A robot's 28 mm torch cable passes through its forearm together with four 5 mm motor leads, and needs a smooth channel of its own so that it can't chafe them. Measured forward from the rear end of a fixed guide tube, that tube has a 46 mm bore and is 204 mm long; rubber saddles in it will hold the new part, with the leads lying outside. Farther on, from 407 to 435 mm, a nylon bush of 35 mm bore is fixed in the turning forearm and rotates round the part by ±180° at up to 300°/s. The cable is drawn out and replaced several times in the arm's life. 400 a year.

The cable needs room to slide and the leads need room outside, so the wall must be thin. A 34 × 30 mm tube leaves 1 mm all round the cable, 6 mm between tube and guide tube for the 5 mm leads, and 0.5 mm all round in the nylon bush.

Acetal is smooth enough for the cable to be drawn through. It also runs dry against nylon, at a rubbing speed of only 0.017 m × 5.2 rad/s = 0.09 m/s, and it won't cut the leads as a metal edge would.

The length is 458 mm. The tube stands 8 mm out of the guide tube at the rear, so the cable never touches the metal rim, and 15 mm beyond the bush at the front, so it can't slip out. It has no holes or steps: stock tube is sawn to length, its ends are rounded in a lathe, and the saddles do the holding. On square sawn ends the cable would chafe on the bore's edges as it is drawn through and where it bends out at the front, so both bore edges are rounded by 1 mm. The outer edges are broken by 0.3 mm, so that they don't cut the rubber saddles as the tube is pushed in. Of the 2 mm wall, 0.7 mm stays flat at each end.

CAD program (build123d, mm):

```python
"""Liner tube. z runs forward from its own rear end, 8 mm behind the guide tube's rear end.

LINER_REAR and LINER_FRONT are measured forward from the robot's elbow axis, where the guide tube's rear end is at 124.
"""

import math
from build123d import *

def outline(corners, grow=0):
    """A closed wire through corners (u, v, radius), counter-clockwise, grown outward by so much."""
    runs = []
    for a, b, c in zip(corners[-1:] + corners[:-1], corners, corners[1:] + corners[:1]):
        p = Vector(*b[:2])
        come, go = (p - Vector(*a[:2])).normalized(), (Vector(*c[:2]) - p).normalized()
        turn = math.atan2(come.cross(go).Z, come.dot(go))
        out = Vector(come.Y + go.Y, -come.X - go.X).normalized()
        p += out * (grow / math.cos(turn / 2))
        r = max(b[2] + (grow if turn > 0 else -grow), 1) if len(b) > 2 and b[2] else 0
        leg, rise = r * math.tan(abs(turn) / 2), math.copysign(r / math.cos(turn / 2) - r, turn)
        runs.append((p - come * leg, p - out * rise, p + go * leg))
    edges = []
    for run, following in zip(runs, runs[1:] + runs[:1]):
        if (run[2] - run[0]).length > 1e-6:
            edges.append(Edge.make_three_point_arc(*run))
        if (following[0] - run[2]).length > 1e-6:
            edges.append(Edge.make_line(run[2], following[0]))
    return Wire(edges)


def turned(profile, face=Location(), angle=360):
    """A profile of corners (r, z, radius) revolved about the face's z."""
    return Solid.revolve(Face(outline(profile)).moved(Rot(90, 0, 0)), angle, Axis.Z).moved(face)


def lathe_part(profile):
    with BuildPart() as part:
        add(turned(profile))
    return part.part


LINER_D, LINER_WALL, LINER_REAR, LINER_FRONT = 34, 2, 116, 574
BORE_ROUND, EDGE_BREAK = 1, 0.3  # at both ends: the cable slides over the bore's edges
inside = LINER_D - 2 * LINER_WALL
outside = LINER_D
thick = LINER_FRONT - LINER_REAR

result = lathe_part([(inside / 2, 0, BORE_ROUND), (outside / 2 - EDGE_BREAK, 0), (outside / 2, EDGE_BREAK),
                     (outside / 2, thick - EDGE_BREAK), (outside / 2 - EDGE_BREAK, thick), (inside / 2, thick, BORE_ROUND)])
```
